The drive cabinet on a gantry tower needs a door to IP55. Its case is 380 mm wide and 600 mm high, with 27 mm lips round the opening. Seen from the front and measured from the opening's centre, two quarter-turn locks sit 147 mm to the left, 215 mm up and down. A stop button is 200 mm up and a main switch 60 mm up, both on the middle; all four devices take 22.5 mm holes. Two hinges on the right edge have M4 screws 185 and 215 mm above and below the centre, 9.5 mm in front of the lips. The seal is a hollow strip, 27 mm high, to be squeezed by somewhat over a quarter. The door needs its own M6 earth stud. Five a year, outdoors.

The door must press evenly on the seal and take a blow on the stop button, so it is a shallow pan: 1.5 mm DC01, laser cut and folded on all four sides. The rims stiffen the face, keep rain off the seal and give the hinges something to screw to.

It measures 376 × 596 mm, 2 mm inside the case's outline all round. The outer face stands 21 mm in front of the lips. That leaves 19.5 mm for the seal, a squeeze of 28 %. The rims are 20 mm deep and stop 1 mm short of the lips, so the seal takes the pressure and not the metal.

The hinge rim has 5.4 mm holes for press-in M4 nuts, as the sheet is too thin to tap. The earth stud's hole is low on the hinge side, where its wire moves least. The door is powder coated after folding.

CAD program (build123d, mm):

```python
"""Tower door."""

from functools import cache
from math import radians
from build123d import *

TOWER_CABINET = (380, 600, 230)
CABINET_T = 1.5
DOOR_H = 20
DOOR_IN = 2
LOCK_IN = 43
LOCK_DOWN = 85
HINGE_OUT = 6
HINGE_BACK = 1
HINGE_DOWN = 100
HINGE_SCREW_Y = 15
HINGE_SCREW_Z = (-18, 10.5)
DOOR_EARTH_IN = 110
CLINCH = {4: (5.4, 7.9, 2), 5: (6.4, 8.7, 2)}
PANEL_HOLE = 22.5
X = Vector(1, 0, 0)
Z = Vector(0, 0, 1)
SIDES = (-1, 1)


def frame(origin, x, z):
    return Location(Plane(origin, x_dir=x, z_dir=z))


def spot(place, *point):
    return (place * Pos(*point)).position


def heading(place, way):
    return spot(place, Vector(way)) - place.position


def outline(points):
    """A polygon in the open sketch, whichever way round its points run."""
    area = sum(a[0] * b[1] - a[1] * b[0] for a, b in zip(points, [*points[1:], points[0]]))
    return Polygon(*(points if area > 0 else points[::-1]), align=None)


def punch(points, d):
    """Round holes in the open sketch."""
    with Locations(*points):
        Circle(d / 2, mode=Mode.SUBTRACT)


def section(points):
    """A polygon in the XZ plane: here a bend's cross-section, to be revolved about the bend's axis."""
    with BuildSketch(Plane.XZ, mode=Mode.PRIVATE) as half:
        outline(points)
    return half.sketch


class Panel:
    """One flat face of a sheet-metal piece, lying on its own z = 0, with the flanges that are bent from it."""

    def __init__(self, t, points, place=Location(), flat=Location()):
        self.t, self.points, self.place, self.flat = t, points, place, flat
        self.rounds, self.windows, self.notches, self.flanges = [], [], [], []

    def holes(self, points, d):
        self.rounds += [(tuple(p)[:2], d) for p in points]
        return self

    def window(self, centre, w, h, radius):
        self.windows.append((tuple(centre)[:2], w, h, radius))
        return self

    def local(self, *points):
        return [spot(self.place.inverse(), Vector(p)) for p in points]

    def flange(self, a, b, angle, shape, radius):
        """Bends a flange up (angle > 0) from the edge a to b, which has the panel on its left. shape: its flat length, or its outline."""
        a, b = Vector(a), Vector(b)
        half = (b - a).length / 2
        edge, axis = frame((a + b) / 2, a - b, Z), self.t + radius if angle > 0 else -radius
        k = 0.38 if radius <= self.t else 0.43 if radius <= 3 * self.t else 0.5
        allowance = radians(abs(angle)) * (radius + k * self.t)
        points = shape if isinstance(shape, list) else [(-half, 0), (half, 0), (half, shape), (-half, shape)]
        leaf = Panel(self.t, points, self.place * edge * Pos(0, 0, axis) * Rot(angle, 0, 0) * Pos(0, 0, -axis), self.flat * edge * Pos(0, allowance))
        self.flanges.append(dict(leaf=leaf, edge=edge, half=half, angle=angle, radius=radius, axis=axis, k=k, allowance=allowance))
        return leaf

    def face(self):
        with BuildSketch(mode=Mode.PRIVATE) as face:
            outline(self.points)
            for centre, w, h, radius in self.windows:
                with Locations(centre):
                    RectangleRounded(w, h, radius, mode=Mode.SUBTRACT)
            for centre, d in self.rounds:
                punch([centre], d)
            for notch in self.notches:
                add(notch, mode=Mode.SUBTRACT)
        return face.sketch

    def panels(self):
        return [self] + [p for bend in self.flanges for p in bend["leaf"].panels()]


def folded(sheet):
    with BuildPart() as piece:
        for panel in sheet.panels():
            extrude(panel.place * panel.face(), amount=sheet.t)
            for bend in panel.flanges:
                edge, half = panel.place * bend["edge"], bend["half"]
                cut = edge * section([(-half, 0), (half, 0), (half, sheet.t), (-half, sheet.t)])
                revolve(cut, Axis(spot(edge, 0, 0, bend["axis"]), heading(edge, X * bend["angle"])), abs(bend["angle"]))
    return piece.part


def oblong(w, h):
    """Corners of a centred rectangle, anticlockwise from the lower left: its edges are bottom, right, top, left."""
    return [(-w / 2, -h / 2), (w / 2, -h / 2), (w / 2, h / 2), (-w / 2, h / 2)]


def tray(w, h, depth, t, sides=(0, 1, 2, 3)):
    """A pan of those outer sizes, open toward +z, with welded corners. Gives its floor and walls."""
    floor, walls, high = Panel(t, oblong(w - 4 * t, h - 4 * t)), {}, depth - 2 * t
    for k in sides:
        a, b = floor.points[k], floor.points[(k + 1) % 4]
        half = (Vector(b) - Vector(a)).length / 2
        edge = [(half, 0), (half + t - 0.2, t), (half + t - 0.2, high)]
        walls[k] = floor.flange(a, b, 90, edge + [(-x, y) for x, y in edge[::-1]], t)
    return floor, walls


DOOR_FRONT = DOOR_H + 1  # from the case's lips


def lock_places(size):
    return [(LOCK_IN - size[0] / 2, hand * (size[1] / 2 - LOCK_DOWN)) for hand in SIDES]


def hinge_places(size):
    return [(size[0] / 2 + HINGE_OUT, hand * (size[1] / 2 - HINGE_DOWN), size[2] - HINGE_BACK) for hand in SIDES]


def hinge_screws(size, leaf):
    """Their y and z in the cabinet, for the case's leaf (0) or the door's (1)."""
    return [(y + hand * HINGE_SCREW_Y, z + HINGE_SCREW_Z[leaf]) for _, y, z in hinge_places(size) for hand in SIDES]


def door_earth(size):
    """In the door's own axes, near its lower hinge."""
    return (DOOR_EARTH_IN - size[0] / 2, DOOR_EARTH_IN - size[1] / 2)


def door_sheet(size, devices):
    """Its outer face is z = 0, and its x runs against the cabinet's."""
    face, rims = tray(size[0] - 2 * DOOR_IN, size[1] - 2 * DOOR_IN, DOOR_H, CABINET_T)
    face.holes([(-x, y) for x, y in lock_places(size) + devices], PANEL_HOLE).holes([door_earth(size)], 6)
    rims[3].holes(rims[3].local(*((0, y, size[2] + DOOR_FRONT - z) for y, z in hinge_screws(size, 1))), CLINCH[4][0])
    return face


TOWER_STOP_AT = (0, 200)
TOWER_SWITCH_AT = (0, 60)


def tower_door_sheet():
    return door_sheet(TOWER_CABINET, [TOWER_STOP_AT, TOWER_SWITCH_AT])


@cache
def make_tower_door():
    return folded(tower_door_sheet())


result = make_tower_door()
```
